- Top plate of a pack of four cord winches. It steadies the pulleys' outer ends and holds the guides that turn the cords upward.
- Datum: the pack's centre, at the gearheads' faces.
- Pulleys at (±9, ±9) mm: 14 mm across, up to height 13. Their journals run to 18.3 in bushes 7 mm outside and 5 mm long.
- Four ceramic guides, 16 mm out on the x and y axes: 5 mm shank, 8 mm flange at height 13.5, facing down.
- Motor frame below: 38 mm square, top at 4; a centre post to 13.5 with a pilot for a 2.9 mm screw; corner sockets on the diagonals from 20.9 mm out, 5.2 mm wide, 3.4 mm deep.
- Above: a four-armed spring leaf at 19.5 whose arms must bend freely, and a board 2 mm over it. Over each guide the cord's sheath stands on an arm's tip, and presses it down with the cord's whole pull.
- Each cord pulls up to 106 N at height 10.25.
- Tweezers must reach every pulley's rim.
- 19 a year.

A cord pulls at height 10.25, and the bush's middle is at 16, so the bush takes 10.25/16, about two thirds: 68 N at peak. The plate is 5 mm thick there, the full length of a bush.

Four corner legs carry it down to the frame. Tenons, 5 mm wide and 3.2 mm long, enter the corner sockets and take the twist that the cords leave. As they turn up, the four cords lift their guides by up to 4 × 106 = 424 N, but their sheaths press the leaf down as hard. No lift is left on the plate, so one central screw is enough. Between the legs each side has a 23 mm window for the tweezers. The pulleys turn in 15.2 mm clearances.

Bush and guide seats are 0.2 mm oversize for bonding, so each journal aligns its own bush while the glue sets. On top, an 11 mm seat lifts the leaf 1 mm clear so its arms can bend. Two pins stop it turning, and the longer one locates the board as well.

Powder-printed PA12 gives legs, windows and seats in one piece without tooling.

The part in CadQuery (millimetres):

```python
"""Bearing plate. It holds the outer bearing of each pulley and the guide that its cord turns up in. Tenons in the frame's corners take what is left of the cords' twist."""

import cadquery as cq

PULLEY_D = 14
BUSH = (7, 5, 5)
FACE_PLATE = 4
MOTOR_PITCH = 18
FRAME_W = 38
PLATE_Z, PLATE_TENON = (13.5, 18.5), (21, 5, 3.2)  # the bearing plate; its tenons: from the middle, width, length
PLATE_WINDOW = 23  # in each side, between its legs: tweezers reach the knot of each pulley
GUIDE_R = 16
GUIDE = (5, 8, 1.4, 2.7, 4)  # shank, flange, bore, flange height, shank height
LEAF_Z = 19.5
LEAF_T = 1.5
LEAF_SEAT = 11
LEAF_PIN = (2.5, 4.9)
SPACER = (7, 3.2, 2)
BOARD_T = 1.6
BONDED = 0.2  # on the diameter of a printed or laser-cut seat
ST29_FREE = 3.3


def level(z):
    return cq.Workplane("XY", origin=(0, 0, z))


under, top = PLATE_Z
pin, pin_at = LEAF_PIN
start, width, length = PLATE_TENON

outline = cq.Sketch().rect(FRAME_W, FRAME_W).vertices().fillet(7)
plate = level(FACE_PLATE).placeSketch(outline).extrude(top - FACE_PLATE)

tenons = (
    level(FACE_PLATE - length)
    .polarArray((start + FRAME_W) / 2, 45, 360, 4)
    .rect(FRAME_W - start, width)
    .extrude(length)
    .intersect(level(FACE_PLATE - length).placeSketch(outline).extrude(length))
)
pulleys = level(0).rarray(MOTOR_PITCH, MOTOR_PITCH, 2, 2).circle((PULLEY_D + 1.2) / 2).extrude(under)
plate = (
    plate.union(tenons)
    .cut(pulleys)
    .cut(level(0).rect(2 * FRAME_W, PLATE_WINDOW).extrude(under))
    .cut(level(0).rect(PLATE_WINDOW, 2 * FRAME_W).extrude(under))
)

guides = level(under).polarArray(GUIDE_R, 0, 360, 4).circle((GUIDE[1] + 0.4) / 2).extrude(top - under)
plate = (
    plate.union(guides)
    .union(level(top).circle(LEAF_SEAT / 2).extrude(LEAF_Z - top))
    # two pins clock the leaf, and the longer one the board too
    .union(level(top).pushPoints([(-pin_at, -pin_at)]).circle(pin / 2).extrude(LEAF_Z + LEAF_T - top))
    .union(level(top).pushPoints([(pin_at, pin_at)]).circle(pin / 2).extrude(LEAF_Z + LEAF_T + SPACER[2] + BOARD_T - top))
)

plate = (
    plate.copyWorkplane(level(LEAF_Z))
    .pushPoints([(0, 0)])
    .hole(ST29_FREE)
    .rarray(MOTOR_PITCH, MOTOR_PITCH, 2, 2)
    .hole(BUSH[0] + BONDED)
    .polarArray(GUIDE_R, 0, 360, 4)
    .hole(GUIDE[0] + BONDED)
)

result = plate
```
